Four of these make the square frame of an H14 filter in an air shower. The finished filter measures 630 x 630 x 80 mm.

- Inside the frame sits a pleated glass-fibre pack, cast in with polyurethane, which must also seal the corners. The clear opening is 600 x 600.
- A foam gasket, 15 wide, lies all round on the back face. It pushes back with an estimated 0.75 N per mm of frame.
- On the front, four clamps press on two opposite sides, 250 to either side of the middle. Each is 30 wide and reaches 13 in from the frame's outer edge.
- The gasket must stay evenly squeezed between the clamps, so the frame may bend by 0.3 at most.
- Filtered air passes it on its way to a cleanroom lock, so it must not shed or rust. 5 to 40 °C.
- Sixteen a machine, 1920 a year.

A channel that opens toward the pack does three jobs: its back is the filter's outside, one flange carries the gasket and the other takes the clamps. The potting fills it from flange to flange and so holds the pack.

The section is 80 x 15 with 1.2 mm walls. The 15 mm flanges match the gasket and leave the 600 opening. With the 80 back standing in the direction of the load, a side without clamps bends by 5 x 0.75 x 630⁴ / (384 x 70 000 x 103 000) = 0.2 mm, inside the 0.3 allowed.

Both ends are mitred at 45 degrees, so the flanges meet in one plane and the gasket has no step to cross. The mitres are bonded with the potting's polyurethane.

1920 bars of 630 are 1.2 km a year, which pays for an extrusion die. 6063-T6 extrudes well in thin walls, and anodising gives it a clean, hard surface.

The part in OpenSCAD (millimetres):

```openscad
// HEPA bar. One side of the filter's frame: a mitred channel with its back on y = 0. The mitres are bonded with the potting's polyurethane.

$fn = 96;

HEPA = 630;
HEPA_D = 80;
HEPA_RIM = 15;
HEPA_WALL = 1.2;

module piece() {
    difference() {
        linear_extrude(HEPA_D)
            polygon([
                [-HEPA / 2, 0],
                [HEPA / 2, 0],
                [HEPA / 2 - HEPA_RIM, HEPA_RIM],
                [-HEPA / 2 + HEPA_RIM, HEPA_RIM]
            ]);
        translate([-HEPA, HEPA_WALL, HEPA_WALL])
            cube([2 * HEPA, 2 * HEPA_RIM, HEPA_D - 2 * HEPA_WALL]);
    }
}

piece();
```
